A thin hydraulic pipe passes behind a steel bracket, too far away for its clamp to reach. This part bridges the distance.

- The bracket's flat face, of mild steel, is 51.5 mm from the pipe's axis.
- The clamp's base is 13.5 mm from the axis on the same side. It measures 37 mm upright and 30 mm along the pipe.
- Two M6 screws hold the clamp, 20 mm apart, one above the other. They reach 13 mm beyond its base.
- Along the pipe there is room for 18 mm to either side of the clamp's middle, because another clamp stands next to it.
- A thicker pipe, 16 mm across, runs parallel to this one, between it and the bracket. Its underside is 22 mm higher than this pipe's axis.
- The pipe weighs about 0.4 kg and shakes with the pump.
- It must stay on the bracket when the clamp is opened.
- We build 300 a year.

The distance to fill is 51.5 − 13.5 = 38 mm, and the clamp's screws need thread at the far end of it. A solid block does both, and it has no thin leg to shake with the pump.

I saw it from rectangular S235 bar, which welds readily to the mild steel bracket and so stays there when the clamp is off. It measures 40 mm upright, 30 mm along the pipe and 38 mm deep. The height leaves 1.5 mm beyond the clamp at top and bottom, and 2 mm free under the thicker pipe. The width equals the clamp's and keeps 3 mm inside the room on each side.

Two M6 holes, 20 mm apart, are tapped 16 mm deep. The screws enter 13 mm, so they tighten the clamp before they run out of thread. The core holes go 3 mm further and still end 19 mm from the bracket.

CAD program (build123d, mm):

```python
"""Pilot clamp pad.

The origin is on the pipe's axis. x points up, y runs along the pipe and z points away from the bracket, so DOWN is toward the bracket.
"""

from build123d import *

SIDES = (-1, 1)  # below and above the pipe's axis
DOWN = (0, 0, -1)
LOW = (Align.CENTER, Align.CENTER, Align.MIN)
CUT = Mode.SUBTRACT
PITCH = {2.5: 0.45, 3: 0.5, 4: 0.7, 5: 0.8, 6: 1, 8: 1.25, 10: 1.5, 12: 1.75, 16: 2, 20: 2.5, 24: 3, 30: 3.5}
CAP_PIPE = (222, 2110)
PILOT_PIPE = (257, 2080)
MAIN_CLAMP, PILOT_CLAMP, PIPE_CLAMP_W = (42, 16.5, 26), (37, 13.5, 20), 30  # DIN 3015-1: length, height of a half, screws apart
PIPE_BRACKET_Y = CAP_PIPE[0] - MAIN_CLAMP[1]
CLAMP_PAD_L = 40


def on(points, out, across=None):
    """Places at the points, with z along out and x along across."""
    return [Location(Plane(origin=p, z_dir=out, x_dir=across)) for p in points]


def block(x, y, z, mode=Mode.ADD):
    """A box between two values on each axis; one number is a width about 0."""
    spans = [s if isinstance(s, tuple) else (-s / 2, s / 2) for s in (x, y, z)]
    with Locations(tuple((a + b) / 2 for a, b in spans)):
        Box(*(abs(b - a) for a, b in spans), mode=mode)


def rods(points, way, d, length, mode=Mode.ADD):
    with Locations(*on(points, way)):
        Cylinder(d / 2, length, align=LOW, mode=mode)


def drilled(points, way, d, depth):
    rods(points, way, d, depth, CUT)


def tapped(points, way, m, depth):
    """Blind tapped holes; the core drill goes three pitches further."""
    drilled(points, way, m, depth)
    drilled(points, way, m - PITCH[m], depth + 3 * PITCH[m])


run = PILOT_PIPE
clamp = PILOT_CLAMP

sole, (length, seat, pitch) = PIPE_BRACKET_Y - run[0], clamp
with BuildPart() as pad:
    block(CLAMP_PAD_L, PIPE_CLAMP_W, (sole, -seat))
    tapped([(s * pitch / 2, 0, -seat) for s in SIDES], DOWN, 6, 43 - 2 * seat)

result = pad.part
```
